- Sleeve that keeps bonded magnets, or their splinters, on a motor's rotor.
- Rotor: two rows of eight magnets, crowns on a 50.0 mm circle, 126 mm long in all. Each magnet weighs 24 g, with its mass about 23 mm from the axis.
- A brass ring closes each end: 50.1 mm across, 4 mm wide. The sleeve can be fixed to these.
- The stator's bore is 52 mm, and the rotor may run 0.06 mm off centre.
- Top speed 4,500 rpm, in a hot motor.
- It must not short the magnets' flux.
- Yearly need: 2,000.

Every tenth in the air gap costs flux, so the wall should be as thin as handling allows. At 4,500 rpm a magnet pulls with 0.024 × 0.023 × 471² = 122 N. If all the bonds of a row failed, the tension would be 8 × 122 / 2π = 155 N. On 63 × 0.3 mm of wall that is 8 MPa, so 0.3 mm is strong enough many times over.

Stainless 304 is practically non-magnetic and comes as thin-walled tube, which only has to be cut to length. Being a closed conductor, it costs some eddy-current loss.

The outside is 50.8 mm, which leaves 0.6 mm to the stator, ten times the possible offset. The inside is 50.2 mm and slides over the brass rings with 0.05 mm a side for adhesive. At 134 mm it covers both rings, so the magnets are shut in at the ends.

The model, in build123d:

```python
"""Magnet band."""

from build123d import *

LAMINATIONS = 360
LAMINATION_T = 0.35
STACK_AT = 50
STACK_L = LAMINATIONS * LAMINATION_T
BAND_D, BAND_T = 50.8, 0.3
RING_T = 4
RING_AT, RING_END_AT = STACK_AT - RING_T, STACK_AT + STACK_L + RING_T

with BuildPart() as band:
    with BuildSketch():
        Circle(BAND_D / 2)
        Circle(BAND_D / 2 - BAND_T, mode=Mode.SUBTRACT)
    extrude(amount=RING_END_AT - RING_AT)

result = band.part
```
